- Palm frame of a prosthetic hand, 50 a year. It joins fingers, thumb, wrist and circuit board.
- Datum: 2.6 above the middle knuckle's axis; X to the fingertips, Y to the little finger, Z out of the back.
- Finger roots: 9.1 wide, reaching 29.5 behind their knuckles, undersides 1.2 below them. Knuckles: (-2, -20, -3.6), (0, 0, -2.6), (-3, 20, -4.1), (-9, 40, -6.4). Two M2.5 screws each, at (-21.3, -1.5) and (-26.5, 1.5) from the knuckle.
- Thumb: swings about X at Y -15.5, Z -7, on a 4.96 pin; its bracket fills X -70 to -48, radius 10.5.
- Thumb's lock pin: along X at Y -7.9, Z -7; 3 mm shank, 4.1 body, spring behind. Its button's 3.6 stem comes out toward the palm at X -36.55 and slides 3 forward.
- Wrist tongue: 30 wide, X -88 to -75.5, top at Z -12, four M3 screws at X -85 and -78.5, Y -2.5 and 16.5.
- Board: underside at Z 1, on four M2 screws at (-44, 0.5), (-45, 30), (-71, 0.8) and (-70, 27). Two plugs go into it from the palm, within X -71.3 to -41.9 and Y 5 to 23, and hang down to Z -7.
- Covers: one on the back, one on the palm, held by M2.5 screws through the plate at (-26, 10), (-52, 42.5) and (-82, 25.5); a fourth at (-37.5, -23) holds the back one only.
- Loads: 152 N along X; 4.1 N m at one knuckle.

The four knuckles stand at different heights and depths, and all must sit true to the thumb and wrist. One plate milled from 6061 does that; a built-up frame would add joints just where the bag pulls.

The plate is 10 mm thick, from Z -12 to -2. Each finger root lies in a 9.2 mm slot, open at the front, with its floor at that root's own height. The slots' rounded corners lie beyond the root's square end. Under the lowest root 4.4 mm remains for the M2.5 threads.

The thumb's bay clears the bracket's inner side by 0.15 mm. Its pin lies in two slots open to the palm and is drawn up by screws from the back, so the thumb comes out whole. The lock pin's stepped bore is drilled from the front edge and closed by an M5 plug.

Elsewhere pockets with a 1.5 mm floor save mass; under the M3 heads 5 mm stays.

The part in build123d (millimetres):

```python
"""Chassis. The palm's frame; its edge shows between the covers."""

import math
from build123d import *

FINGER_PITCH = 20
KNUCKLES = {"index": (-2, -FINGER_PITCH, -3.6), "middle": (0, 0, -2.6), "ring": (-3, FINGER_PITCH, -4.1), "little": (-9, 2 * FINGER_PITCH, -6.4)}
SWING_Y, SWING_Z = -15.5, -7  # the thumb's swing axis
THUMB_X = -53
WRIST = (-88, 7, -10)  # middle of the hub's face
CLEAR_M25 = 2.7
CLEAR_M3 = 3.2
LEAD_IN = 0.3
BASE_W = 9.1
BASE_L = 29.5
BASE_FOOT = -1.2
BASE_SCREWS = ((-21.3, -1.5), (-26.5, 1.5))
BRACKET_R = 10.5
BRACKET_FRONT = 5
BRACKET_REAR = -17
STOP_GAP = 0.15
SWING_SEAT, SWING_PLAY = 7, 0.05
SWING_BUSH = (5, SWING_SEAT + 0.02, 5, 8.5, 0.4)
SWING_FLAT = 1.5
LOCK_STROKE = 3
INDEX_R = 7.6
LOCK_GUIDE, LOCK_GUIDE_L, LOCK_BORE, LOCK_PLUG = 3, 5, 4.2, (5, 6)  # in the chassis: the pin's guide, the bore, its M5 plug
LOCK_TAPPED = LOCK_PLUG[1] + 1.3
BUTTON_AT = 6
BUTTON_STEM = 3.6
BUTTON_SLOT = BUTTON_STEM + 0.2
CHASSIS_TOP, CHASSIS_BOTTOM, POCKET_FLOOR, RECESS_FLOOR = -2, -12, -10.5, -7
POCKET = [(-32.5, 13.6), (-32.5, 26.4), (-28, 26.4), (-28, 33.6), (-38.5, 33.6), (-38.5, 47.8), (-47.5, 46.3), (-47.5, 38),
          (-56.5, 38), (-56.5, 43.5), (-66.5, 39.8), (-77.5, 33.8), (-77.5, 21.5), (-73, 21.5), (-73, 3.8), (-67.5, 3.8), (-67.5, -0.8), (-47.5, -0.8),
          (-47.5, 3.8), (-40.5, 3.8), (-40.5, -0.8), (-29.5, -0.8), (-29.5, 6.4)]
SIDE_POCKET, SIDE_POCKET_AT, RECESS, RECESS_AT = (6, 9), (-83.5, -11.6), (18, 25.2), (-84.3, 7)  # the recess takes the hub's screws
POCKET_R, POST_R, HATCH, HATCH_AT = 2.2, 2.75, (37, 19.6), (-54.3, 13.9)
CHASSIS_FRONT, CHASSIS_FRONT_LITTLE, FRONT_STEP = -14.5, -20.5, (21, 30)
THUMB_SIDE, LITTLE_SIDE = (-31.5, CHASSIS_FRONT, -18), (51.5, -25, 31.5)  # Y at the knuckles, X where it begins to run in, Y at the wrist
BAY_FRONT = THUMB_X + BRACKET_FRONT + SWING_BUSH[4] + SWING_PLAY  # the bay in which the thumb swings
BAY_REAR = THUMB_X + BRACKET_REAR - SWING_BUSH[4] - SWING_PLAY
BAY_Y, PIN_END, CORNER_R = SWING_Y + BRACKET_R + STOP_GAP, 6.5, 2.2  # the swing pin's ends lie in slots before and behind the bay
SLOT_W = BASE_W + 0.1
SWING_SCREWS = [(BAY_FRONT + 3.8, SWING_Y), (BAY_REAR - 3.8, SWING_Y)]
LOCK_X, LOCK_Y = BAY_FRONT + LOCK_GUIDE_L, SWING_Y + INDEX_R  # the lock pin's shoulder
COVER_SCREWS = [(-37.5, -23), (-26, 10), (-52, 42.5), (-82, 25.5)]  # the first holds the back cover only
HUB_SCREWS = [(x, WRIST[1] + y) for x in (-85, -78.5) for y in (-9.5, 9.5)]
BOARD_SCREWS = [(-44, 0.5), (-45, 30), (-71, 0.8), (-70, 27)]
DOWN = (Align.CENTER, Align.CENTER, Align.MAX)
HIGH = (Align.MAX, Align.MAX)
PIN_FROM, PIN_TO = BAY_REAR - PIN_END - THUMB_X, BAY_FRONT + PIN_END - THUMB_X  # the swing pin's ends, from the flexion axis


def chassis_outline():
    """The palm in plan, with the bay in which the thumb swings. That side runs in straight, so that the swung thumb closes on the index finger."""
    (y0, x0, w0), (y1, x1, w1) = THUMB_SIDE, LITTLE_SIDE
    with BuildSketch() as plan:
        with BuildLine():
            Polyline((WRIST[0], w1), (WRIST[0], w0), (x0, y0), (CHASSIS_FRONT, FRONT_STEP[0]), (CHASSIS_FRONT_LITTLE, FRONT_STEP[1]),
                     (CHASSIS_FRONT_LITTLE, y1), (x1, y1))
            TangentArc((x1, y1), (WRIST[0], w1), tangent=(-1, 0))
        make_face()
        with Locations((BAY_FRONT, BAY_Y)):
            Rectangle(BAY_FRONT - BAY_REAR, 40, align=HIGH, mode=Mode.SUBTRACT)
        fillet([v for v in plan.vertices() if abs(v.Y - FRONT_STEP[1]) < 0.01], 6)
        relief = (CORNER_R - 0.1) / math.sqrt(2)  # the bay's corners are cut back, for the bracket's square ends
        with Locations((BAY_REAR + relief, BAY_Y - relief), (BAY_FRONT - relief, BAY_Y - relief)):
            Circle(CORNER_R, mode=Mode.SUBTRACT)
    return plan.sketch


def chassis_pocket():
    with BuildSketch() as plan:
        Polygon(*POCKET, align=None)
        fillet(plan.vertices(), POCKET_R)
        with Locations(*BOARD_SCREWS[1::2]):
            Circle(POST_R, mode=Mode.SUBTRACT)
    return plan.sketch


def base_slot(x, y):
    with BuildSketch() as slot:
        with Locations((x - BASE_L - CORNER_R, y)):
            RectangleRounded(BASE_L, SLOT_W, CORNER_R, align=(Align.MIN, Align.CENTER))
    return slot.sketch


def swing_slot():
    with BuildSketch() as slot:
        with Locations(((BAY_FRONT + BAY_REAR) / 2, SWING_Y)):
            RectangleRounded(PIN_TO - PIN_FROM + 2 * CORNER_R, SWING_BUSH[0], CORNER_R)
    return slot.sketch


def button_slot():
    """Its front end stops the lock pin's stroke."""
    rear, front = LOCK_X + BUTTON_AT - BUTTON_SLOT / 2 - 0.2, LOCK_X + BUTTON_AT + BUTTON_STEM / 2 + LOCK_STROKE
    with BuildSketch() as slot:
        with Locations(((rear + front) / 2, LOCK_Y)):
            SlotOverall(front - rear, BUTTON_SLOT)
    return slot.sketch


def base_screws():
    return [(x + u, y + v) for x, y, _ in KNUCKLES.values() for u, v in BASE_SCREWS]


with BuildPart() as chassis:
    extrude(Plane.XY.offset(CHASSIS_BOTTOM) * chassis_outline(), CHASSIS_TOP - CHASSIS_BOTTOM, dir=(0, 0, 1))
    chamfer(chassis.edges().filter_by(Plane.XY), LEAD_IN)
    extrude(Plane.XY.offset(POCKET_FLOOR) * chassis_pocket(), 10, dir=(0, 0, 1), mode=Mode.SUBTRACT)
    for size, place, floor in ((SIDE_POCKET, SIDE_POCKET_AT, POCKET_FLOOR), (RECESS, RECESS_AT, RECESS_FLOOR), (HATCH, HATCH_AT, CHASSIS_BOTTOM)):
        with BuildSketch(Plane.XY.offset(floor)):
            with Locations(place):
                RectangleRounded(*size, POCKET_R)
        extrude(amount=10, mode=Mode.SUBTRACT)
    for x, y, z in KNUCKLES.values():
        extrude(Plane.XY.offset(z + BASE_FOOT) * base_slot(x, y), 10, mode=Mode.SUBTRACT)
    extrude(Plane.XY.offset(SWING_Z + SWING_FLAT) * swing_slot(), -10, mode=Mode.SUBTRACT)
    with BuildSketch():
        for d, places in ((2.5, base_screws()), (2, BOARD_SCREWS), (CLEAR_M25, COVER_SCREWS + SWING_SCREWS), (CLEAR_M3, HUB_SCREWS)):  # two are tapped
            with Locations(*places):
                Circle(d / 2)
    extrude(amount=CHASSIS_BOTTOM, mode=Mode.SUBTRACT)
    extrude(Plane.XY.offset(SWING_Z) * button_slot(), -10, mode=Mode.SUBTRACT)
    with Locations(Plane.YZ.offset(CHASSIS_FRONT)), Locations((LOCK_Y, SWING_Z)):
        for d, deep in ((LOCK_GUIDE, CHASSIS_FRONT - BAY_FRONT + 1), (LOCK_BORE, CHASSIS_FRONT - LOCK_X), (LOCK_PLUG[0], LOCK_TAPPED)):
            Cylinder(d / 2, deep, align=DOWN, mode=Mode.SUBTRACT)

result = chassis.part
```
